Two of these make a folding drone propeller that turns anticlockwise, seen from above, and sweeps a 584 mm circle. Each blade pivots on a 7 mm post 22 mm from the rotor's axis, between two 16 mm washers with 4.5 mm between them. It must fold 90° either way past a hub block whose face is 10.2 mm from the post's centre. At 4,500 rpm a blade gives 26 N of lift and takes 0.75 N m; in hover, at 3,100 rpm, about half of each. The pitch is 9.5 inches. It flies in drizzle, and students break it often. The yearly need is 900, besides spares.

A twisted aerofoil wanted 900 times a year pays for a mould. Glass-filled nylon is stiff, and cheap enough to break.

The root is a flat eye 4.5 mm thick with a 10 mm radius, which clears the hub block by 0.2 mm as the blade folds. Its hole is 7.2 mm, to turn freely on the post. From there the blade runs 270 mm. The chord is widest, 52 mm, at 98 mm from the pivot. Outboard of that the angle follows the 241 mm pitch, from 17.5° down to 7.5° at the tip. Both edges keep 0.8 mm lands so that the plastic fills them.

The blade weighs about 35 g, centred 130 mm from the axis, so it pulls 0.035 × 0.13 × 471² = 1,000 N. I let it rise 13 mm toward the tip. Acting about 5 mm above the root, that pull gives 5 N m against the lift's 26 × 0.18 = 4.7 N m, and takes most of the bending off the root.

The model, in CadQuery:

```python
"""Anticlockwise blade."""

from math import radians, tan
import cadquery as cq

POST_D = 7
ROOT_R = 10
ROOT_T = 4.5
BLADE_EDGE = 0.8
BLADE_ROWS = [  # from the pivot; leading edge, trailing edge, blade angle, thickness, rise
    (16, ROOT_R, -ROOT_R, 0, ROOT_T, 0), (40, 14, -20, 13, 4.4, 0.5), (68, 18, -30, 20, 4.3, 1.5), (98, 19, -31, 17.5, 4.1, 3),
    (130, 17, -28, 14, 3.7, 4.5), (162, 15, -25, 12, 3.3, 6), (194, 12, -21, 10, 2.8, 8), (224, 9, -17, 9, 2.3, 10),
    (250, 5, -14, 8, 1.8, 11.5), (270, -2, -11, 7.5, 1.3, 13)]
AIRFOIL = [(0, 0), (0.08, 0.55), (0.3, 1), (0.55, 0.85), (0.8, 0.45), (1, 0)]  # share of chord, share of thickness


def blade_section(row, hand):
    """An aerofoil with small lands at both edges; the first row is the flat root."""
    x, lead, trail, angle, thick, rise = row
    edge = thick if row is BLADE_ROWS[0] else BLADE_EDGE
    chord = [(lead + (trail - lead) * share, (thick - edge) * fat) for share, fat in AIRFOIL]
    upper, lower = (
        [cq.Vector(x, hand * y, rise + y * tan(radians(angle)) + side * edge / 2 + part * t) for y, t in chord]
        for side, part in ((1, 0.8), (-1, -0.2))
    )
    steps = [share for share, _ in AIRFOIL]
    return cq.Wire.assembleEdges([
        cq.Edge.makeSpline(upper, parameters=steps),
        cq.Edge.makeLine(upper[-1], lower[-1]),
        cq.Edge.makeSpline(lower[::-1], parameters=[1 - s for s in steps[::-1]]),
        cq.Edge.makeLine(lower[0], upper[0]),
    ])


hand = 1

root = (
    cq.Workplane("XY")
    .cylinder(ROOT_T, ROOT_R)
    .union(cq.Workplane("XY").box(BLADE_ROWS[0][0], 2 * ROOT_R, ROOT_T, centered=(False, True, True)))
    .cut(cq.Workplane("XY").cylinder(2 * ROOT_T, (POST_D + 0.2) / 2))
)
blade = cq.Solid.makeLoft([blade_section(row, hand) for row in BLADE_ROWS])

result = root.union(cq.Workplane(obj=blade))
```
